Hands must be kept off the track on a gantry's right arm, and off the beam end that passes there at 1 m/s. Measure back from the arm's front end, out from its outer face and up from its top. The beam end sweeps 173 to 944 back, 83 to 133 up and 37 out. An electrical cabinet starts 1219 back, ends 42 out and rises to 380; its M4 threads are 1235 back, 120 and 350 up. An 80 mm fan blows out through the cover, 1288 back and 231 up; its four M4 threads form a 71.5 mm square, turned by 45 degrees. The cover's M4 earth stud goes 1328 back, 142 up. The arm's side has M5 threads 178, 568 and 858 back, 32 down, and brackets at 110 and 922. A stay at the front has a hole 14 out, 135 up, a 30 mm cable hole 12 out, 73 up, and an M5 thread 16 in, 11 down. An operator box hangs over the first 98, 180 up, on a plate whose underside is 174 up. Hanging rods limit the cover to 47 out. Sixty a year, indoors.

The cover is a long shallow tray, so I cut it by laser from 2 mm DC01 and fold it; at sixty a year a press tool isn't worth making. It is 1370 long and 400 high. Its outer face stands 44 mm out: the inside lies against the cabinet and clears the beam end by 5 mm, and the outside clears the hanging rods by 3.

Flanges round the edges stiffen the sheet. The lower one runs in to the arm and turns down as a lip for the three M5 screws, and this lip stops short of both brackets. The front flange meets the stay with a stud and a screw, so the nose can't flap.

For the first 320 mm the cover is only 185 high, which leaves 9 mm under the operator box's plate. At the step behind it the folds leave a gap 55 high and 70 wide, and through it a hand would reach the beam end, 32 mm below. So a 2 mm plate is welded into this gap from the outer face inward. It is 54 high, which leaves 1 mm above it for the weld, and 50 wide, no wider, because the gantry's cable chain passes inside it. Even then a hand gets down to the track and the beam end past the low part's top, which reaches only 50 mm in. The cover can't shut that side, where the beam passes, so a fence or a light curtain that stops the gantry must keep hands out before the machine runs. Air passes through a ring-shaped fan grille and 40 slots. The slots are 8 mm wide, too narrow for a 12 mm test finger. But a fingertip gets in, and the beam end passes only 7 mm from the outer face, where ISO 13857 asks for 20. So the slots start 39 mm above its path: of three more rows below, two would lie over the path and the third about 16 mm from it. A round knock-out in the front flange can open a cable way.

The part in CadQuery (millimetres):

```python
"""Right cover.

Origin on the outer face's lower front corner: 2 ahead of the arm's front end, 44 out from its outer face and 20 below its top.
x points out, y back and z up. The places in capitals are the machine's: there the arm's front end is y = 162, its outer face x = 450 and its top z = 1120.
Only the first figures of NOSE_SCREW, KNOCK_OUT and STAY_STUD are measured out from the arm's middle, x = 420.
"""

import math
import cadquery as cq

X, Y, Z = cq.Vector(1, 0, 0), cq.Vector(0, 1, 0), cq.Vector(0, 0, 1)
CLEAR = {4: 4.5, 5: 5.5}
TRACK = 420  # the arm's middle, from the machine's middle
TUBE_W = 60
OUTER = TRACK + TUBE_W / 2
ARM_TIP = 162
THICK_SHEET = 2
COVER_Y, COVER_L, COVER_Z, COVER_H = ARM_TIP - THICK_SHEET, 1370, 1100, 400
COVER_X = 494
COVER_RIM = 70
COVER_STEP = (320, 185)
COVER_SCREWS, COVER_SCREW_Z, NOSE_SCREW = (340, 730, 1020), 1088, (14, 1109)
KNOCK_OUT = (42, 1193)
STAY_STUD = (44, 1255)
VENT_Y, VENT_PITCH, VENT_COUNT, VENT, VENT_Z = 1130, (80, 24.5), (5, 8), (70, 8), 1381.75  # the lowest row stays 39 above the beam end
FAN_Y = 1450
FAN_Z = 1351
FAN_PITCH = 71.5
CABINET_Y = 1381
CABINET_TABS, TAB_Y = (1240, 1470), 16
COVER_EARTH = (1490, 1262)
SUPPORTS = (272, 1084)


def fold(start, end, back, out, length, t):
    """A square bend of inner radius t on the outer corner line start-end: the wall lies toward back, the flange runs out."""
    start, end = cq.Vector(*start), cq.Vector(*end)
    normal = back.cross(out)
    outer_mid = 2 * t - 2 * t / math.sqrt(2)
    inner_mid = 2 * t - t / math.sqrt(2)
    return (
        cq.Workplane(cq.Plane(origin=start, xDir=back, normal=normal))
        .moveTo(2 * t, 0)
        .threePointArc((outer_mid, outer_mid), (0, 2 * t))
        .lineTo(0, length)
        .lineTo(t, length)
        .lineTo(t, 2 * t)
        .threePointArc((inner_mid, inner_mid), (2 * t, t))
        .close()
        .extrude((end - start).dot(normal))
    )


def fan_holes():
    reach = FAN_PITCH / math.sqrt(2)
    return [(FAN_Y + reach * u, FAN_Z + reach * v) for u, v in ((1, 0), (0, 1), (-1, 0), (0, -1))]


t, r, inward = THICK_SHEET, 2 * THICK_SHEET, X * -1
rim, sill, rear = COVER_RIM, COVER_X - OUTER, CABINET_Y - COVER_Y - 1
step, front_h = COVER_STEP
face = cq.Workplane("YZ", origin=(-t, 0, 0))

cover = (
    cq.Workplane("YZ", origin=(-t, 0, 0))
    .polyline([
        (r, r),
        (COVER_L - 110, r),
        (COVER_L, 100),
        (COVER_L, COVER_H - r),
        (step + r, COVER_H - r),
        (step + r, front_h - r),
        (r, front_h - r),
    ])
    .close()
    .extrude(t)
)
for bend in (
    fold((0, 0, r), (0, 0, front_h - r), Y, inward, rim, t),
    fold((0, step + r, COVER_H), (0, rear, COVER_H), Z * -1, inward, rim - r, t),
    fold((-rim, step + r, COVER_H), (-rim, rear, COVER_H), X, Z * -1, 20, t),
    fold((0, r, 0), (0, COVER_L - 112, 0), Z, inward, sill - r, t),
    fold((-sill, SUPPORTS[0] + 25 - COVER_Y, t), (-sill, SUPPORTS[1] - 25 - COVER_Y, t), X, Z * -1, 23, t),
    fold((0, r, front_h), (0, step - 4, front_h), Z * -1, inward, 50, t),
    fold((0, step, front_h + 55), (0, step, COVER_H - r), Y, inward, rim, t),
):
    cover = cover.union(bend)

# a plate against the face's edge, welded to it and to the flange above; the cable chain passes inside it
plate = (
    cq.Workplane("XZ", origin=(0, step + r, 0))
    .polyline([(-50, front_h), (0, front_h), (0, front_h + 54), (-50, front_h + 54)])
    .close()
    .extrude(t)
)
cover = cover.union(plate)

vents = (
    face.pushPoints([(VENT_Y - COVER_Y, VENT_Z - COVER_Z)])
    .workplane(origin=(-t, VENT_Y - COVER_Y, VENT_Z - COVER_Z))
    if False
    else cq.Workplane("YZ", origin=(-t, VENT_Y - COVER_Y, VENT_Z - COVER_Z))
).rarray(*VENT_PITCH, *VENT_COUNT).slot2D(*VENT).extrude(t)
cover = cover.cut(vents)

# fan grille
grille = cq.Sketch()
for ring in (40, 30, 20):
    grille = grille.circle(ring).circle(ring - 6, mode="s")
grille = grille.rect(90, 4, mode="s").rect(4, 90, mode="s")
cover = cover.cut(
    cq.Workplane("YZ", origin=(-t, FAN_Y - COVER_Y, FAN_Z - COVER_Z)).placeSketch(grille).extrude(t)
)

face_holes = fan_holes() + [(CABINET_Y + TAB_Y, z) for z in CABINET_TABS] + [COVER_EARTH]
cover = cover.cut(
    cq.Workplane("YZ", origin=(-t, 0, 0))
    .pushPoints([(y - COVER_Y, z - COVER_Z) for y, z in face_holes])
    .circle(CLEAR[4] / 2)
    .extrude(t)
)
cover = cover.cut(
    cq.Workplane("YZ", origin=(-sill, 0, 0))
    .pushPoints([(y - COVER_Y, COVER_SCREW_Z - COVER_Z) for y in COVER_SCREWS])
    .circle(CLEAR[5] / 2)
    .extrude(t)
)
cover = cover.cut(
    cq.Workplane("XZ")
    .center(TRACK + NOSE_SCREW[0] - COVER_X, NOSE_SCREW[1] - COVER_Z)
    .circle(CLEAR[5] / 2)
    .extrude(-t)
)
cover = cover.cut(
    cq.Workplane("XZ")
    .center(TRACK + STAY_STUD[0] - COVER_X, STAY_STUD[1] - COVER_Z)
    .circle(5 / 2)
    .extrude(-t)
)  # flush clinch stud M5

# knock-out
knock_out = cq.Sketch().circle(20).circle(18, mode="s").rect(44, 2, mode="s")
cover = cover.cut(
    cq.Workplane("XZ")
    .center(TRACK + KNOCK_OUT[0] - COVER_X, KNOCK_OUT[1] - COVER_Z)
    .placeSketch(knock_out)
    .extrude(-t)
)

result = cover
```
